- Drives the wave generator of a strain-wave reducer from a belt pulley: 2,000 rpm, 1.6 Nm peak, in a covered housing.
- Datum: the generator's mounting face, z toward the pulley; mm.
- Generator: bore Ø20 below the face; four M3 threads on Ø28, at 45°; a rim of Ø42 surrounds the face.
- A fixed cap begins at z 3.8.
- Two bearings, bore 12: z 6–11 and 13.5–18.5. A spacer lies between them, another at z 18.5–21.
- Pulley, bore 12: z 21–30.5, with two M3 set screws at z 27.5, 90° apart.
- A Ø6 rod passes along the axis at joint speed. It carries a small magnet at z 29.5–31.5, read by an angle sensor beyond.
- 120 a year.

The rod decides the section: the shaft must be hollow. A 7 mm bore leaves 0.5 mm all round the rod and a 2.5 mm wall under the bearings. At 1.6 Nm the shear is only about 5 MPa, so strength does not choose the material. The magnet does. It starts inside the shaft's mouth, where magnetic steel would draw off its field, so I take stainless 304, which is hardly magnetic.

The shaft is turned in one piece with its flange. A short spigot centres it in the generator's bore. The flange is 38 mm across and 3 mm thick, which keeps it inside the rim and 0.8 mm clear of the cap. The screws are countersunk for the same reason.

A 14.5 mm shoulder sets the first bearing at z 6. From there the shaft is plain 12 mm to its end at z 30. A flat 0.5 mm deep, from z 23.5, gives one set screw its grip.

CAD program (build123d, mm):

```python
"""Input shaft. The generator's mounting face, z 0 in the brief, lies at z 27 here."""

import math
from build123d import *

def sin(angle):
    return math.sin(math.radians(angle))


def cos(angle):
    return math.cos(math.radians(angle))


def circle_of(diameter, count, start=0):
    return [(diameter / 2 * cos(start + 360 * k / count), diameter / 2 * sin(start + 360 * k / count)) for k in range(count)]


CLEAR = {3: 3.4, 4: 4.5, 5: 5.5, 6: 6.6}
LEAD_IN = 0.5
SLIP = 0.04  # off a pilot's diameter
WAVE_Z, WAVE_BORE, WAVE_SCREWS = (22, 27), 20, circle_of(28, 4, 45)
SHAFT_D, SHAFT_BORE, SHAFT_TOP, SHAFT_FLANGE_D, SHAFT_FLANGE_TOP = 12, 7, 57, 38, 30
BALL_Z = (33, 40.5)
SPACER_D = 14.5
TEETH_Z = (39.5, 50.5)
FLAT_DEPTH = 0.5


def holes(points, diameter, z0, z1, mode=Mode.SUBTRACT):
    with Locations(*[(x, y, (z0 + z1) / 2) for x, y in points]):
        Cylinder(diameter / 2, abs(z1 - z0), mode=mode)


def block(xs, ys, zs, mode=Mode.ADD):
    with Locations((sum(xs) / 2, sum(ys) / 2, sum(zs) / 2)):
        Box(*(abs(b - a) for a, b in (xs, ys, zs)), mode=mode)


def countersinks(points, size, z, way):
    """ISO 10642 seats in the face at z, which looks along way."""
    head = 2.24 * size
    with Locations(*[Plane((x, y, z), z_dir=(0, 0, -way)) for x, y in points]):
        Cone(head / 2, size / 2, (head - size) / 2, align=(Align.CENTER, Align.CENTER, Align.MIN), mode=Mode.SUBTRACT)


def about(size, middle=0):
    return middle - size / 2, middle + size / 2


def outline(points, radius=0):
    with BuildSketch() as sketch:
        with BuildLine():
            Polyline(*points, close=True)
        make_face()
        if radius:
            fillet(sketch.vertices(), radius)
    return sketch.sketch


def chamfered(profile):
    """(radius, z) corners of a profile of (diameter, z); a third number is a chamfer."""
    points = [Vector(p[0] / 2, p[1]) for p in profile]
    corners = []
    for k, (p, given) in enumerate(zip(points, profile)):
        neighbours = (points[k - 1], points[(k + 1) % len(points)])
        corners += [p + (q - p).normalized() * given[2] for q in neighbours] if len(given) > 2 else [p]
    return [(p.X, p.Y) for p in corners]


def turn(profile, mode=Mode.ADD):
    revolve(Plane.XZ * outline(chamfered(profile)), Axis.Z, mode=mode)


SHAFT_PROFILE = [(SHAFT_BORE, WAVE_Z[1] - 3), (WAVE_BORE - SLIP, WAVE_Z[1] - 3, LEAD_IN), (WAVE_BORE - SLIP, WAVE_Z[1]), (SHAFT_FLANGE_D, WAVE_Z[1]),
                 (SHAFT_FLANGE_D, SHAFT_FLANGE_TOP), (SPACER_D, SHAFT_FLANGE_TOP), (SPACER_D, BALL_Z[0]), (SHAFT_D, BALL_Z[0]), (SHAFT_D, SHAFT_TOP, LEAD_IN), (SHAFT_BORE, SHAFT_TOP)]


def shaft_flat(diameter, start):
    block((diameter / 2 - FLAT_DEPTH, diameter), about(diameter), (start, SHAFT_TOP), Mode.SUBTRACT)


with BuildPart() as part:
    turn(SHAFT_PROFILE)
    holes(WAVE_SCREWS, CLEAR[3], WAVE_Z[1], SHAFT_FLANGE_TOP)
    countersinks(WAVE_SCREWS, 3, SHAFT_FLANGE_TOP, 1)
    shaft_flat(SHAFT_D, TEETH_Z[1])

result = part.part
```
